Please design the battery-end panel of an indoor, wall-hung inverter. Measure x from the case's middle, to the right seen from outside, and z from the wall.

- Case: floor at z 19 with M4 nuts at x ±112. Cover inside at x ±127, z 206 in the middle as far as x ±88.6, then down at 45° to 199 at the shoulders; M4 screws at x ±76 on top, z 78 at the sides. All sit 8 mm behind the panel's face.
- Fan: 120 square, bore 115.6, holes on 105, centre (-39.5, 86). It must come out with the unit hanging. A wire guard over the opening shares its screws.
- Battery terminals: 16 mm square spigots at x -92.5 and 13.5, z 169. Cables pull each sideways with 135 N, 25 mm in front. Inside, a bolted copper link joins each to the power stage.
- Air outlet: 3,500 mm² within x 45 to 120, z 30 to 150, finger-safe.
- Optional sockets: 15 x 18 at x 66.5 and 98.5, z 167; 11 x 30 at (-112, 85).

Yearly need: 3,000.

The panel has to hold a fan and two loaded terminals, yet come off while the unit hangs. It is 1.2 mm DC01 sheet, punched, folded and powder coated.

- *Flanges.* Each terminal puts 135 × 25 = 3,400 N·mm into the sheet, so foot, top and sides are folded back 16 mm to stiffen it. The top and side flanges take pressed-in M4 nuts for the cover.
- *Removal.* The foot flange has plain 4.5 mm holes, and its screws go down from inside. With cover and wiring off and both battery links unbolted, panel and fan come away together.
- *Openings.* The fan's is 116 mm, so the sheet does not mask the bore. The terminals' are 16.4 mm square: 0.2 mm a side, and the spigots cannot turn.
- *Air.* There are 48 slots of 22 x 3.5 mm: 48 × 74 = 3,550 mm², too narrow for a finger.
- *Sockets.* Their knock-outs are sheared 0.8 mm deep. The last 0.4 mm keeps them shut until someone needs them.

CAD program (FreeCAD, mm):

```python
"""DC panel. Its outer face lies on z = 0, and y is the height off the wall, the brief's z."""

import FreeCAD as App
import Part
from FreeCAD import Vector
import math

CASE_W = 256
FLOOR_Z, SHOULDER_Z, TOP_Z = 19, 200, 207
BAND_W, BAND_STEP = 178, TOP_Z - SHOULDER_Z  # raised band, its flanks at 45 degrees
COVER_T = 1.0
PANEL_T = 1.2
SEAM = 0.2
CLEAR = {3: 3.4, 4: 4.5, 5: 5.5, 6: 6.6, 8: 8.5, 10: 11}  # clearance hole by thread
COVER_SCREW_YS, TOP_SCREW_X, SIDE_SCREW_Z = (8.5, 504), 76, 78
PANEL_SET_BACK = 0.5
DC_Y = PANEL_SET_BACK
FLANGE_PAST_SCREW = 8
FLOOR_SCREW_XS = (-112, 112)  # driven from inside, so that the battery end and its fan come off with the unit on the wall
SLOTS_AT, SLOT_PITCH, SLOT_COUNT, SLOT_L, SLOT_W = (82, 89), (5.85, 30), (12, 4), 22, 3.5
JACK_XS, JACK_Z, JACK_SIZE = (66.5, 98.5), 167, (15, 18)  # knock-outs for RJ45 jacks
SERIAL_AT, SERIAL_SIZE = (-112, 85), (11, 30)  # knock-out for a nine-pin D-sub
KNOCKOUT_STEP = 0.8
FAN_X, FAN_Z = -39.5, 86
FAN_P = 105
FAN_OPENING = 116
TERMINALS_APART, TERMINAL_Z = 106, 169
MINUS_X, PLUS_X = FAN_X - TERMINALS_APART / 2, FAN_X + TERMINALS_APART / 2
SPIGOT = 16
CLINCH = {4: (5.4, 7.9), 5: (6.4, 8.7)}  # shank, body


def grid(centre, pitch_x, pitch_y, count_x, count_y):
    """The points of a rectangular pattern about its centre."""
    return [(centre[0] + (i - (count_x - 1) / 2) * pitch_x, centre[1] + (j - (count_y - 1) / 2) * pitch_y) for i in range(count_x) for j in range(count_y)]


FAN_SCREWS = grid((FAN_X, FAN_Z), FAN_P, FAN_P, 2, 2)


def symmetric(half):
    """A run of points and its mirror image about x = 0, from left to right."""
    return [(-x, z) for x, z in reversed(half)] + half


INSIDE_X, INSIDE_Z = CASE_W / 2 - COVER_T, TOP_Z - COVER_T
PANEL_BEND = 2 * PANEL_T  # from a flange's outer face to where the web is flat
PANEL_SHOULDER_Z, PANEL_FLANK_X = SHOULDER_Z - COVER_T - SEAM, BAND_W / 2 + BAND_STEP - 0.5
PANEL_TOP_X = PANEL_FLANK_X - (INSIDE_Z - PANEL_BEND - PANEL_SHOULDER_Z)
PANEL_WEB = symmetric([(PANEL_TOP_X, INSIDE_Z - PANEL_BEND), (PANEL_FLANK_X, PANEL_SHOULDER_Z), (INSIDE_X - PANEL_BEND, PANEL_SHOULDER_Z), (INSIDE_X - PANEL_BEND, FLOOR_Z + PANEL_BEND)])
TOP_FLANGE_W, FOOT_FLANGE_W = BAND_W - 3, 2 * (INSIDE_X - PANEL_BEND - 1)
SIDE_FLANGE_ZS = (FLOOR_Z + PANEL_BEND + 1, PANEL_SHOULDER_Z - 1)


def flange(x, y, angle, width, back):
    """A flange and its bend, the middle of its outer face at x, y; the web lies from there at the angle."""
    diagonal = math.sqrt(0.5)

    def bend(radius):
        """A quarter turn from the web to the flange."""
        return Part.Arc(
            Vector(PANEL_BEND, 0, radius - PANEL_BEND),
            Vector(PANEL_BEND - radius * diagonal, 0, radius * diagonal - PANEL_BEND),
            Vector(PANEL_BEND - radius, 0, -PANEL_BEND),
        ).toShape()

    sides = Part.makePolygon([
        Vector(0, 0, -PANEL_BEND),
        Vector(0, 0, -back),
        Vector(PANEL_T, 0, -back),
        Vector(PANEL_T, 0, -PANEL_BEND),
    ])
    end = Part.makeLine(Vector(PANEL_BEND, 0, -PANEL_T), Vector(PANEL_BEND, 0, 0))
    section = Part.Face(Part.Wire([bend(PANEL_BEND)] + sides.Edges + [bend(PANEL_BEND - PANEL_T), end]))
    section.translate(Vector(0, -width / 2, 0))
    solid = section.extrude(Vector(0, width, 0))
    solid.Placement = App.Placement(Vector(x, y, 0), App.Rotation(Vector(0, 0, 1), angle)) * solid.Placement
    return solid


def end_panel(screw):
    """A blank end panel, its outer face on z = 0 and y up, with four flanges whose screws lie so far behind that face."""
    back = screw + FLANGE_PAST_SCREW
    outline = [Vector(x, y, 0) for x, y in PANEL_WEB]
    web = Part.Face(Part.makePolygon(outline + outline[:1])).extrude(Vector(0, 0, -PANEL_T))
    side_y, side_w = sum(SIDE_FLANGE_ZS) / 2, SIDE_FLANGE_ZS[1] - SIDE_FLANGE_ZS[0]
    blank = web.multiFuse([
        flange(0, INSIDE_Z, -90, TOP_FLANGE_W, back),
        flange(0, FLOOR_Z, 90, FOOT_FLANGE_W, back),
        flange(-INSIDE_X, side_y, 0, side_w, back),
        flange(INSIDE_X, side_y, 180, side_w, back),
    ]).removeSplitter()

    up = Vector(0, 1, 0)
    holes = [Part.makeCylinder(CLEAR[4] / 2, 3 * PANEL_T, Vector(x, FLOOR_Z - 1.5 * PANEL_T, -screw), up) for x in FLOOR_SCREW_XS]
    holes += [Part.makeCylinder(CLINCH[4][0] / 2, 3 * PANEL_T, Vector(side * TOP_SCREW_X, INSIDE_Z - 1.5 * PANEL_T, -screw), up) for side in (-1, 1)]
    holes.append(Part.makeCylinder(CLINCH[4][0] / 2, CASE_W, Vector(-CASE_W / 2, SIDE_SCREW_Z, -screw), Vector(1, 0, 0)))
    return blank.cut(holes)


def disc(centre, diameter):
    """A round opening's solid, through the web."""
    return Part.makeCylinder(diameter / 2, PANEL_T, Vector(centre[0], centre[1], -PANEL_T))


def block(centre, size, depth):
    """A rectangular solid about the centre, from z = 0 down."""
    return Part.makeBox(size[0], size[1], depth, Vector(centre[0] - size[0] / 2, centre[1] - size[1] / 2, -depth))


def slot(centre):
    """An upright slot's solid, through the web."""
    x, y = centre
    r, h = SLOT_W / 2, (SLOT_L - SLOT_W) / 2
    wire = Part.Wire([
        Part.makeLine(Vector(x + r, y - h, 0), Vector(x + r, y + h, 0)),
        Part.Arc(Vector(x + r, y + h, 0), Vector(x, y + h + r, 0), Vector(x - r, y + h, 0)).toShape(),
        Part.makeLine(Vector(x - r, y + h, 0), Vector(x - r, y - h, 0)),
        Part.Arc(Vector(x - r, y - h, 0), Vector(x, y - h - r, 0), Vector(x + r, y - h, 0)).toShape(),
    ])
    return Part.Face(wire).extrude(Vector(0, 0, -PANEL_T))


panel = end_panel(COVER_SCREW_YS[0] - DC_Y)

openings = [disc((FAN_X, FAN_Z), FAN_OPENING)]
openings += [disc(point, CLEAR[5]) for point in FAN_SCREWS]
openings += [slot(point) for point in grid(SLOTS_AT, *SLOT_PITCH, *SLOT_COUNT)]
openings += [block((x, TERMINAL_Z), (SPIGOT + 2 * SEAM, SPIGOT + 2 * SEAM), PANEL_T) for x in (MINUS_X, PLUS_X)]
panel = panel.cut(openings)

knockouts = [((x, JACK_Z), JACK_SIZE) for x in JACK_XS] + [(SERIAL_AT, SERIAL_SIZE)]  # sheared part way in, and left shut
panel = panel.multiFuse([block(centre, size, PANEL_T + KNOCKOUT_STEP) for centre, size in knockouts])
panel = panel.cut([block(centre, size, KNOCKOUT_STEP) for centre, size in knockouts])

result = panel.removeSplitter()
Part.show(result)
```
